This is the front half of the bracket that hangs a drone's camera head from soft mounts; it meets the back half at the upright plane through the tilt axis. From the middle of the axis (x right, y back, z up, mm), the head is 24.3 wide, sweeps up to 8.1 above the axis as it tilts, and has trunnions 6.6 across that end at x ±13.7; on the right the servo's 3 mm shaft goes on to x 16.6 with flats 2.2 apart, and must be held against 30 N mm without play. Two dampers with 3.6 necks sit at (±8, -4.8) and need a face 4.45 below the hull's ceiling at z 15.1; the hull's walls start from that ceiling at x ±19.6 and lean out to x ±21.4, where they end at z 13.2 or higher, the back half has pilot holes for 1.7 mm screws at x ±15.6, z 8.5, and 60,000 a year are wanted.

The bracket is split so that it closes round the finished head. It rides on soft mounts and carries a few grams, so light ABS is enough, injection moulded.

A bridge 1.25 mm thick joins the cheeks. Its underside is 9.4 mm above the axis, 1.3 clear of the turning head, and its top gives the dampers their face at 10.65. The cheeks run from x 12.6 to 18.6 and end at z 12.35, below the hull's leaning walls, which leaves 2.6 mm to them for swinging. They are hollow, with 1.2 mm walls.

Each cheek has half of a 6.85 mm bore for a trunnion. In the right one a rib grips a flat of the servo's shaft. That cheek is cut back by 0.25 mm at the joint, so its screw closes on the shaft before the halves meet, and takes up the play.

The screw heads lie in wells from the front, with 1.1 mm of plastic left under the left one and 0.85 under the right, where the joint is cut back.

The part in CadQuery (millimetres):

```python
"""Yoke front."""

import math
import cadquery as cq

RIB = 1.0
CORE_DRAFT = 0.6
PLAY = 0.1
CLEAR_D = 1.9
WELL_D = 3.6  # takes a screw's head
CUP_D = WELL_D + 2 * RIB
TRUNNION_D = 6.6
TRUNNION_END = 13.7
SERVO_SHAFT, SERVO_FLATS, SERVO_END = 3, 2.2, 16.6
CHEEK_X, CHEEK_R, CHEEK_EDGE, CHEEK_WALL = (12.6, 18.6), 6, 0.8, 1.2
CHEEK_TOP, CHEEK_SCREW_Z, CHEEK_SEAT = 12.35, 8.5, 1.1
KEY_RIB_X = 14.9  # the right cheek's rib that holds the servo's shaft starts here
CLAMP_SLIT = 0.25  # between the halves of the right cheek, so that its screw clamps the shaft
BRIDGE_Z, BRIDGE_T, BRIDGE_Y = 9.4, 1.25, 7.8
DAMPER_AT = (8, 4.8)
DAMPER_NECK = 3.6


def drafted(middle, width, length, root, tip):
    """A block around middle (x, z) from y = root to y = tip, narrowing by the draft."""
    inset = abs(tip - root) * math.tan(math.radians(CORE_DRAFT))
    return (
        cq.Workplane("XZ", origin=(middle[0], root, middle[1]))
        .rect(width, length)
        .workplane(offset=root - tip)
        .rect(width - 2 * inset, length - 2 * inset)
        .loft(ruled=True)
    )


def cheek(wall=0.0):
    """The front half of the right cheek, or with a wall its room."""
    top = CHEEK_TOP if not wall else CHEEK_SCREW_Z - CUP_D / 2
    r = CHEEK_R - wall
    width = CHEEK_X[1] - CHEEK_X[0]
    half = (
        cq.Workplane("YZ", origin=(CHEEK_X[0], 0, 0))
        .moveTo(-r, top)
        .lineTo(-r, 0)
        .threePointArc((0, -r), (r, 0))
        .lineTo(r, top)
        .close()
        .extrude(width)
        .intersect(drafted((sum(CHEEK_X) / 2, top - 15), width - 2 * wall, 30, 0, -CHEEK_R - 1))
    )
    if not wall:
        half = (
            half.faces(">X")
            .edges()
            .filter(lambda e: abs(e.Center().y) > 0.1 and e.Center().z < top - 1)
            .fillet(CHEEK_EDGE)
        )
    return half


spots = [(sum(CHEEK_X) / 2, CHEEK_SCREW_Z), (-sum(CHEEK_X) / 2, CHEEK_SCREW_Z)]

side = cheek()
room = cheek(CHEEK_WALL)
bridge = drafted((0, BRIDGE_Z + BRIDGE_T / 2), 2 * CHEEK_X[0] + 1, BRIDGE_T, 0, -BRIDGE_Y)
damper_holes = (
    cq.Workplane("XY", origin=(0, 0, BRIDGE_Z - 1))
    .pushPoints([(DAMPER_AT[0], -DAMPER_AT[1]), (-DAMPER_AT[0], -DAMPER_AT[1])])
    .circle(DAMPER_NECK / 2)
    .extrude(3)
)
trunnion = cq.Workplane("YZ").circle((TRUNNION_D + 0.25) / 2).extrude(TRUNNION_END + 0.3, both=True)

yoke = (
    bridge.union(side)
    .union(side.mirror("YZ"))
    .cut(damper_holes)
    .cut(room)
    .cut(room.mirror("YZ"))
    .cut(trunnion)
)

# The halves of the right cheek clamp the flats of the servo's shaft
key_rib = drafted(
    ((KEY_RIB_X + CHEEK_X[1] - 0.5) / 2, 0),
    CHEEK_X[1] - 0.5 - KEY_RIB_X,
    5,
    -(CHEEK_R - RIB / 2 - 0.2),
    0,
)
shaft = (
    cq.Workplane("YZ", origin=(KEY_RIB_X - 1, 0, 0))
    .rect(SERVO_FLATS, SERVO_SHAFT + 2 * PLAY)
    .extrude(SERVO_END + 0.2 - (KEY_RIB_X - 1))
)
clamp_slit = (
    cq.Workplane("XY")
    .box(CHEEK_X[1] - CHEEK_X[0] + 2, CLAMP_SLIT, CHEEK_TOP - BRIDGE_T + CHEEK_R + 1, centered=False)
    .translate((CHEEK_X[0] - 1, -CLAMP_SLIT, -CHEEK_R - 1))
)
yoke = yoke.union(key_rib).cut(shaft).cut(clamp_slit)

wells = (
    cq.Workplane("XZ", origin=(0, -CHEEK_SEAT, 0))
    .pushPoints(spots)
    .circle(WELL_D / 2)
    .extrude(CHEEK_R - CHEEK_SEAT, taper=-CORE_DRAFT)
)
screw_holes = cq.Workplane("XZ").pushPoints(spots).circle(CLEAR_D / 2).extrude(CHEEK_SEAT)

result = yoke.cut(wells).cut(screw_holes)
```
